A warehouse robot's rear bumper is soft rubber and needs a stiff backing that follows the base plate's edge. That edge is 525 mm behind the centre, 423 mm out at the sides, and has 30° corner faces 542 mm from the centre. Behind those faces, castors sweep out to 537 mm from the centre, and to 539 mm when the rockers that carry them swing up by their full 3°. The bumper covers 25 to 108 mm above the floor, and its tails run forward to 289 mm behind the centre; ahead of about 355 mm the body's side hangs down to 58 mm. At 84 mm height the backing holds a charging block, with a 72 by 30 mm nose in the middle and M3 screws 43 mm each side, and a 16 mm key switch in the right corner face. A switch strip at 58 mm sends its lead inward 90 mm right of the middle. Bumps come at 0.12 m/s with 1250 kg. 500 a year.

A bump carries 0.5 × 1250 × 0.12² = 9 J, so a band of 3 mm sheet is enough. I cut it flat by laser from DC01 with all its openings and then roll it, which needs no press tool. The inner radii are 286 where the end breaks into the corner faces and 112 at the corners. The inner face follows the base plate's edge, which keeps almost 5 mm to the castors on a level floor, and about 2.5 mm with a rocker fully up.

The band runs from 26 to 112 above the floor, so it backs the bumper and leaves an edge above it to weld things to. Round the corner it steps down to 56, to pass under the body's side, and the tails run forward to 280.

The charging nose gets a 73 × 31 window, half a millimetre free all round, with M3 threads beside it, six turns in 3.04 mm. The key switch has a 16.2 hole and the strip's lead an 8 hole. The edges are deburred.

The model, in CadQuery:

```python
"""Rear carrier."""

from math import cos, radians, sin, tan
import cadquery as cq

SHEET = 3.04
BODY_X, BODY_Y = 569, 437  # half length and half width at the hem
KNEE_Y, FACET = 178, 30  # where the end breaks into the corner facet, and by what angle
END_R, CORNER_R = 300, 126
DECK_INSET, SETBACK = 14, 30  # the steel stands so far inside the hem all round, and further back at both ends
CARRIER_Z1, CARRIER_LOW, CARRIER_STEP, CARRIER_END = 112, 56, 22, 280
STRIP_Z = 58
STRIP_LEAD_Y = 90
PORT_W, PORT_H, PORT_Z = 72, 30, 84
KEY_U, KEY_SWITCH_HOLE = 0, 16.2  # the key switch's place along the corner face, and its IEC 60947-5-1 panel hole
DISC_TOP = 300
BASE_Z = 26


def polar(r, angle, centre=(0, 0)):
    return (centre[0] + r * cos(radians(angle)), centre[1] + r * sin(radians(angle)))


def slope(angle):
    return tan(radians(angle))


BLOCK_SCREWS = [(-43, 0), (43, 0)]

CORNER = cq.Plane(origin=(0, 0, 0), xDir=(*polar(1, FACET + 90), 0), normal=(*polar(1, FACET), 0))  # u, height, outward
FACET_R = BODY_X * cos(radians(FACET)) + KNEE_Y * sin(radians(FACET))


def deck(out, z0, z1):
    """The body within the inner face of the bumper's carrier, from CARRIER_END outward, or one so far outside it."""
    inset = DECK_INSET - out
    x, y, knee = BODY_X - SETBACK - inset, BODY_Y - inset, KNEE_Y - inset * slope(FACET / 2)
    bend = x - (y - knee) * slope(FACET)
    return (
        cq.Workplane("XY", origin=(0, 0, z0))
        .polyline([(CARRIER_END, -y), (bend, -y), (x, -knee), (x, knee), (bend, y), (CARRIER_END, y)])
        .close()
        .extrude(z1 - z0)
        .edges("|Z and (not >X) and (not <X)")
        .fillet(CORNER_R - inset)
        .edges("|Z and >X")
        .fillet(END_R - inset)
    )


DECK_CORNER = (BODY_X - SETBACK - (BODY_Y - KNEE_Y) * slope(FACET) - CORNER_R * slope(45 - FACET / 2), BODY_Y - CORNER_R)  # centre of the carrier's bend

step = [(0, DECK_CORNER[1]), DECK_CORNER, polar(2 * CORNER_R, 90 - CARRIER_STEP, DECK_CORNER), (0, BODY_X)]
band = deck(SHEET, BASE_Z, CARRIER_Z1).cut(deck(0, 0, DISC_TOP))
for s in (-1, 1):  # the tails are as low as the bumper's
    band = band.cut(
        cq.Workplane("XY", origin=(0, 0, CARRIER_LOW))
        .polyline([(x, s * y) for x, y in step])
        .close()
        .extrude(DISC_TOP)
    )

strip_lead = cq.Workplane("YZ").center(STRIP_LEAD_Y, STRIP_Z).circle(8 / 2).extrude(BODY_X)
port = (
    cq.Workplane("YZ", origin=(0, 0, PORT_Z))
    .rect(PORT_W + 1, PORT_H + 1)
    .extrude(BODY_X)
    .edges("|X")
    .fillet(6)
)
screws = cq.Workplane("YZ", origin=(0, 0, PORT_Z)).pushPoints(BLOCK_SCREWS).circle(3 / 2).extrude(BODY_X)
key_switch = cq.Workplane(CORNER).center(KEY_U, PORT_Z).circle(KEY_SWITCH_HOLE / 2).extrude(FACET_R)

result = band.cut(strip_lead).cut(port).cut(screws).cut(key_switch)
```
